A gearmotor's output shaft passes right through its case. This part is the end away from the wheel, which steadies the shaft and can take an encoder disc. Lengths run from its gear-side face.

- Gear side: a loose gear runs against this face, on a steel pin. The pin's knurled end, 2.5 ±0.03 mm, enters 5 mm and must always grip, since it joins this part to the driven half of the shaft.
- Case: a thrust face at 3.9 mm, then a bore that narrows to 5.55 mm at 6.8 mm and ends at 8.9 mm, in which this part runs.
- Encoder disc: wants a 5.4 mm shaft with flats 3.7 mm apart, from 9.5 to 17.3 mm, and a 2 mm screw in the end.
- A crown gear's rim turns 4.6 mm from the axis.
- Load: 7 N sideways and no drive torque; up to 200 rpm.
- 40,000 a year, greased.

With 7 N and no drive torque, strength settles nothing here. Running fit and grip on the pin do. Acetal runs well in a plastic bore, and moulding gives the flats for nothing.

The collar is 7.2 mm across and 3.75 mm long. It leaves 0.15 mm of float to the case's thrust face and 1 mm to the crown gear. The mould parts halfway up the collar and the gate sits there too, so any flash or gate mark stays off both running faces.

Beyond the collar the shaft tapers to 5.4 mm, runs in the narrow end of the bore with 0.15 mm of play, and goes on to the flats.

The pin's seat is 2.4 ±0.04 mm across and 5 mm deep, so the knurl is always 0.03 to 0.17 mm tight. It is blind, so the pin is simply pressed until it stops. A 1.6 mm pilot hole from the far end takes the disc's screw, with 2 mm of plastic left between the two holes.

The part in CadQuery (millimetres):

```python
"""Inner shaft. The inboard end of the output shaft: second journal, and seat for an encoder disc."""

from math import radians, sqrt, tan
import cadquery as cq

tapper_pilot = 1.6
lead_in, small_lead_in = 0.3, 0.2
bore_draft = 0.6
skin = 0.05  # how far a short round wall leans
case_t = 18.8
case_wall = 1.2
case_room = case_t / 2 - case_wall
shaft_pin_l, pin_seat = 16.5, 5  # the shaft pin bottoms in both its seats, which sets the loose gear's end play
knurled_d = 2.5
pin_grip, seat_floor = 0.1, 1  # interference over the straight knurl of 0.5 pitch; half the wall between seat and screw hole
shaft_d, shaft_flats, shaft_end = 5.4, 3.7, 18.4  # the TT gearmotor's output shaft
flats_from = 10.6
thrust_d = 7.2
inner_bush_z = -5
end_play = 0.15
output_z = 5.4
inner_shaft_z = output_z + 2 * pin_seat - shaft_pin_l


def flatted(d, across):
    """A circle with two flats that face x."""
    x, y = across / 2, sqrt(d**2 - across**2) / 2
    return (
        cq.Workplane("XY")
        .moveTo(x, -y)
        .lineTo(x, y)
        .threePointArc((0, d / 2), (-x, y))
        .lineTo(-x, -y)
        .threePointArc((0, -d / 2), (x, -y))
        .close()
    )


def turned(*corners):
    """A solid turned about the z axis, from corners (r, z) of half its section."""
    return cq.Workplane("XZ").polyline(corners).close().revolve(360, (0, 0), (0, 1))


def bore(d, z0, z1, chamfer_low=0.0, chamfer_high=0.0, taper=0.0):
    """A hole of diameter d halfway up, with a lead-in at either mouth; a positive taper narrows it upward."""
    r0, r1 = (d / 2 + way * (z1 - z0) / 2 * tan(radians(taper)) for way in (1, -1))
    low = [(r0 + chamfer_low, z0), (r0, z0 + chamfer_low)] if chamfer_low else [(r0, z0)]
    high = [(r1, z1 - chamfer_high), (r1 + chamfer_high, z1)] if chamfer_high else [(r1, z1)]
    return turned((0, z0), *low, *high, (0, z1))


def shaft_tip():
    """The double-flatted end that takes the encoder disc, standing on its shoulder."""
    return (
        flatted(shaft_d, shaft_flats)
        .extrude(shaft_end - flats_from, taper=bore_draft)
        .faces(">Z")
        .edges()
        .chamfer(lead_in)
    )


thrust_l = inner_shaft_z - inner_bush_z - end_play


def pin_socket():
    """The shaft pin's blind seat; the knurl lets the air out."""
    return bore(knurled_d - pin_grip, 0, pin_seat, chamfer_low=lead_in)


base = -inner_shaft_z
result = (
    turned((0, 0), (thrust_d / 2 - skin, 0), (thrust_d / 2, thrust_l / 2), (thrust_d / 2 - skin, thrust_l), (shaft_d / 2 + skin, thrust_l),
           (shaft_d / 2, case_room - lead_in - base), (shaft_d / 2, flats_from - base), (0, flats_from - base))
    .union(shaft_tip().translate((0, 0, flats_from - base)))
    .cut(pin_socket())
    .cut(bore(tapper_pilot, pin_seat + 2 * seat_floor, shaft_end - base, chamfer_high=small_lead_in, taper=-bore_draft))
)
```
